One bearing housing on a robot's levelling link is open on its outer side and has to be closed against stone dust and water spray, and to keep its grease in. The housing's face is 112 mm across with an 80 mm bore, and has six M5 threads, 13 deep, on a 96 mm circle. Nothing inside comes nearer than 13 mm to that face. The bearings are held by other means. Grease is pumped in 22 mm below the face; allow for 10 bar. It is opened only to renew the bearings. One per robot, 150 a year.

This is a lid, not a bearing clamp, so it needs only to be stiff, flat and centred. I turn it from C45 bar and paint it.

The disc matches the housing at 112 mm and is 6 thick. A spigot 79.88 across and 3 long drops into the bore with about 0.1 mm of play. It centres the lid while the screws go in, and stays 10 mm clear of the parts inside.

Ten bar on the 80 mm bore push with 5 kN, or 840 N for each of six M5 screws. Taken as a disc 6 mm thick throughout, held on the screw circle, it bends with at most 1.24 × 1 MPa × 48² / 6² = 79 MPa, well below yield. The flat rim closes on flange sealant, so no groove is needed. The outer edge has a 1 mm chamfer, and the holes are plain 5.5 mm.

CAD program (FreeCAD, mm):

```python
"""Pivot cover."""

import math
import FreeCAD as App
import Part
from FreeCAD import Vector


def polar(r, angle, about=(0, 0)):
    return about[0] + r * math.cos(math.radians(angle)), about[1] + r * math.sin(math.radians(angle))


def ring(r, count, first=0):
    return tuple(polar(r, first + 360 * k / count) for k in range(count))


LEAD_IN = 1
EASY = 0.12
CLEAR = {3: 3.4, 4: 4.5, 5: 5.5, 6: 6.6, 8: 9, 10: 11, 12: 13.5, 16: 17.5}

SMALL_OUTSIDE = 80  # 32010 X
HOUSING_R = 56
CAP_THICK = 6
CAP_SPIGOT = 3
COVER_SCREWS = ring(48, 6, 30)


def bevelled_disc(r, z, height, bevel_z, bevel):
    """A disc about z, with a chamfer on its rim at bevel_z."""
    disc = Part.makeCylinder(r, height, Vector(0, 0, z))
    rim = [e for e in disc.Edges if abs(e.CenterOfMass.z - bevel_z) < 1e-4]
    return disc.makeChamfer(bevel, rim)


cap = bevelled_disc(HOUSING_R, 0, CAP_THICK, CAP_THICK, LEAD_IN)
spigot = bevelled_disc((SMALL_OUTSIDE - EASY) / 2, -CAP_SPIGOT, CAP_SPIGOT, -CAP_SPIGOT, 0.5)
piece = cap.fuse(spigot).removeSplitter()

cuts = [Part.makeCylinder(CLEAR[5] / 2, CAP_THICK + 2, Vector(x, y, -1)) for x, y in COVER_SCREWS]

result = piece.cut(cuts)
Part.show(result)
```
